This wall closes the left side of a countertop waffle iron's base and carries half of its 17 kg, about 85 N. Measured from the front lower outside corner, it must meet the deck's underside 90.8 mm up and the back wall's inner face 293.8 mm back; the deck's front corner has an 8 mm radius to follow. A cheek plate is welded on at the front, 35.8 mm in from the outside face. The bottom cover hangs on two M5 weld nuts with 7 mm pilots, 72.5 and 222.5 mm back and 11 mm in. Controls inside need cooling air, while batter and wash water run down the outside, where 20 mm is free. We need 1,500 a year.

Wet cleaning calls for stainless 304, here 1.21 mm thick. At 1,500 a year a press tool pays, so a laser-cut blank is formed into flanges, front pillar and louvres.

Top and bottom flanges are 18 mm wide, which leaves about 14 mm flat for spot welds to the deck and for the nuts. They start 12 mm back, clear of the pillar's 8 mm bend. The pillar turns 35.8 mm across the front to meet the cheek.

Air passes through nine louvres in three columns. Each hood is 44 mm long, stands out 4.5 mm and opens downward, so water running down the wall passes over it. The lowest slits stay 9 mm above the flange's bend. Two 7 mm holes in the bottom flange locate the weld nuts.

The model, in FreeCAD:

```python
"""Left wall."""

import FreeCAD as App
import Part
from FreeCAD import Vector

SHEET = 1.21
PRESS_R = 3 * SHEET
BASE_W = 278
BASE_D = 295
BASE_H = 92
BASE_R = 8
WALL_H = BASE_H - SHEET
FLANGE = 18
RELIEF = 2
FLANGE_FROM, FLANGE_TO = BASE_R + 2 * RELIEF, BASE_D - 4
LOUVRE_L, LOUVRE_W, LOUVRE_H, LOUVRE_SLIT = 44, 10, 4.5, 1.3
LOUVRES = [(57 + 91 * column, 14 + 23 * row) for column in range(3) for row in range(3)]
COVER_GRID = (256, 150)
PILOT_D = 7
PANEL_W = 204


def rectangle(length, width, z):
    """A wire centred on x = 0 that starts at y = 0."""
    return Part.makePolygon([
        Vector(-length / 2, 0, z),
        Vector(length / 2, 0, z),
        Vector(length / 2, width, z),
        Vector(-length / 2, width, z),
        Vector(-length / 2, 0, z),
    ])


def louvre(inside=False):
    """The outside of a hood that opens downward, or the room within it."""
    ends, back = (0.9, 0.3) if inside else (0, 0)
    top = SHEET * inside
    return Part.makeLoft([
        rectangle(LOUVRE_L - 12 - ends, 2 - back, top - LOUVRE_H),
        rectangle(LOUVRE_L - ends, LOUVRE_W - back, top),
    ], True)


def at_louvres(tool):
    """A copy of the tool at every louvre."""
    return [tool.translated(Vector(x, y, 0)) for x, y in LOUVRES]


def flange_block(inset):
    """The block between the flanges' outer faces, or inset by the sheet."""
    block = Part.makeBox(
        FLANGE_TO - FLANGE_FROM, WALL_H - 2 * inset, FLANGE - inset,
        Vector(FLANGE_FROM, inset, inset),
    )
    bends = [
        e for e in block.Edges
        if e.BoundBox.XLength > 1 and e.BoundBox.ZMax < PRESS_R
    ]
    return block.makeFillet(PRESS_R - inset, bends)


def front_block(inset):
    """The block behind the front's outer faces, or inset by the sheet."""
    block = Part.makeBox(
        BASE_R + RELIEF - inset, WALL_H, (BASE_W - PANEL_W) / 2 - SHEET - inset,
        Vector(inset, 0, inset),
    )
    bends = [
        e for e in block.Edges
        if e.BoundBox.XMax < BASE_R and e.BoundBox.ZMax < BASE_R
    ]
    return block.makeFillet(BASE_R - inset, bends)


def make_left_wall():
    """x runs back from the front pillar, y up, z inward."""
    flanges = flange_block(0).cut(flange_block(SHEET))
    front = front_block(0).cut(front_block(SHEET))
    web = Part.makeBox(
        BASE_D - SHEET - BASE_R, WALL_H - 2 * PRESS_R, SHEET,
        Vector(BASE_R, PRESS_R, 0),
    )
    slit = Part.makeBox(
        LOUVRE_L, LOUVRE_SLIT, 4 * SHEET,
        Vector(-LOUVRE_L / 2, -LOUVRE_SLIT, -2 * SHEET),
    )
    pilots = [
        Part.makeCylinder(
            PILOT_D / 2, SHEET,
            Vector(BASE_D / 2 + side * COVER_GRID[1] / 2, 0, (BASE_W - COVER_GRID[0]) / 2),
            Vector(0, 1, 0),
        )
        for side in (-1, 1)
    ]
    wall = web.multiFuse([flanges, front] + at_louvres(louvre()))
    for tools in (at_louvres(louvre(inside=True)), at_louvres(slit), pilots):
        wall = wall.cut(tools)
    return wall.removeSplitter()


result = make_left_wall()
Part.show(result)
```
